Job: to back the end of a garden hose's steel sheath from inside, to hold the water tube on its nipple, and to carry the pull to a washer. Datum: the washer's front face; distances run back along the hose.

- Washer: 14.6 mm bore, 18.8 mm outside, 1.5 mm thick. A coupler's flat face clamps the piece against its front.
- Nipple, inside: barb crests of 10 mm at 4.75, 8.25, 11.75 and 15.25 mm.
- Soft PVC tube on the nipple: 12.7 x 9.5 mm, 13.1 mm over the barbs. It needs a squeeze of 20 to 35% at the crests and must not be cut where it leaves the piece.
- Sheath, outside: 14.2 mm bore, from 17.9 mm on; to be backed up to 32 mm.
- An outer shell is pressed onto piece and sheath and must lock to both. Over the sheath this is done first, on a hardened pin that fills the piece's bore; over the barbs it is done once tube and nipple are in.
- Pull 1,000 N; water at 34 bar.
- Wet; 400,000 a year.

Between a 14.2 mm sheath and a tube that measures 13.1 mm over the barbs there is room for about half a millimetre of wall. A stainless 304 tube of 14 x 0.4 mm fits: its 13.2 mm bore slides over the tube before crimping.

Its front is flared to an 18 mm flange, 29% over the tube's diameter, which soft 304 allows. The 0.5 mm bend behind the flange runs out to 15 mm, so as drawn the sharp edge of the washer's 14.6 mm bore cuts 0.04 mm into it. The washer's designer is asked for a 0.3 mm chamfer on the bore, on both faces so that the washer fits either way round. It opens the bore to 15.2 mm there, 0.1 mm clear of the bend all round. From 4 to 16 mm it is crimped to 13.2 mm outside. That leaves (12.4 - 10) / 2 = 1.2 mm for the 1.6 mm PVC wall, a squeeze of a quarter. Two rings at 6.5 and 13.5 mm sink between the crests and key the outer shell to this one. The section that carries the pull is smallest there, about 15 mm², so 1,000 N gives 66 MPa.

Behind the crimp the barrel returns to 14 mm and backs the sheath up to 32 mm. Over the last 1.5 mm the bore opens in a cone to a 0.1 mm rim, so that no step bears on the tube.

CAD program (OpenSCAD, mm):

```openscad
/* Inner shell. Crimped on the tube over the barbs; it backs the end of the sheath, and its flange carries the pull to the fixing washer.
z = 0 lies 13 mm in front of the washer's front face, and the hose runs back towards -z. */

$fn = 96;

SLOPE = tan(30);  // cones at both ends of the crimp, 30 degrees to the axis
STEP_Z = -14.5;
FIX_T = 1.5;
SHELL_T = 0.4;
SHELL_R = 0.5;
INNER_D = 14;
FLANGE_D = 18;
SHELL_END = -45;
FEATHER_T = 0.1;  // the inner shell ends in a cone, so that no edge bears on the tube
FEATHER_L = 1.5;
PINCH_D = 13.2;  // between the shells as crimped over the barbs, which squeezes the tube by a quarter
PINCH_Z = -17;
SHOULDER_Z = -29;
PINCH_BEAD = 0.35;  // rings of the crimp over the barbs: depth, width
PINCH_BEAD_W = 2.4;
TAIL_Z = STEP_Z + FIX_T + SHELL_T;  // front of the flange, where the coupler's flat face bears
BARBS = 4;
BARB_PITCH = 3.5;
BARB_CONE = 2.2;
BARB_LAND = 0.3;
NIPPLE_L = 18;
TIP_Z = TAIL_Z - NIPPLE_L;
BARB_ZS = [for (k = [0 : BARBS - 1]) TIP_Z + k * BARB_PITCH];

function unit(v) = v / norm(v);
function reversed(list) = [for (i = [len(list) - 1 : -1 : 0]) list[i]];

// Round bends along (diameter, z) points, as (radius, z) points on the face a thickness to the right of the path.
function bends(points, thickness = 0, bend = SHELL_R) =
    let (path = [for (p = points) [p.x / 2, p.y]])
    [for (i = [1 : len(path) - 2])
        let (
            u = unit(path[i] - path[i - 1]),
            v = unit(path[i + 1] - path[i]),
            start = [u.y, -u.x],  // normals to the right
            end = [v.y, -v.x],
            middle = unit(start + end),
            turn = atan2(cross(u, v), u * v),
            r = turn < 0 ? bend : -bend,  // positive where the path turns right
            center = path[i] + middle * (r / (start * middle)),
            angle = atan2(start.y, start.x),
            steps = max(2, ceil(abs(turn) * $fn / 360))
        )
        for (k = [0 : steps])
            let (a = angle + turn * k / steps)
            center - (r - thickness) * [cos(a), sin(a)]
    ];

function beads(d, depth, width, zs) =
    [for (z = zs) each [[d, z + width / 2], [d - 2 * depth, z], [d, z - width / 2]]];

// Where both shells are crimped together over the barbs; two rings between the crests lock them to each other.
function pinch() =
    let (zs = [for (k = [BARBS - 2 : -2 : 0]) BARB_ZS[k] + BARB_CONE + BARB_LAND / 2 + BARB_PITCH / 2])
    [
        [INNER_D, PINCH_Z + (INNER_D - PINCH_D) / 2 / SLOPE],
        [PINCH_D, PINCH_Z],
        each beads(PINCH_D, PINCH_BEAD, PINCH_BEAD_W, zs),
        [PINCH_D, SHOULDER_Z]
    ];

neck = TAIL_Z - SHELL_T;
barrel_z = SHOULDER_Z - (INNER_D - PINCH_D) / 2 / SLOPE;
path = [
    [FLANGE_D, neck],
    [INNER_D, neck],
    each pinch(),
    [INNER_D, barrel_z],
    [INNER_D, SHELL_END]
];
outside = bends(path);
inside = bends(path, SHELL_T);

rotate_extrude()
    polygon([
        [FLANGE_D / 2, neck],
        each outside,
        [INNER_D / 2, SHELL_END],
        [INNER_D / 2 - FEATHER_T, SHELL_END],
        [INNER_D / 2 - SHELL_T, SHELL_END + FEATHER_L],
        each reversed(inside),
        [FLANGE_D / 2, TAIL_Z]
    ]);
```
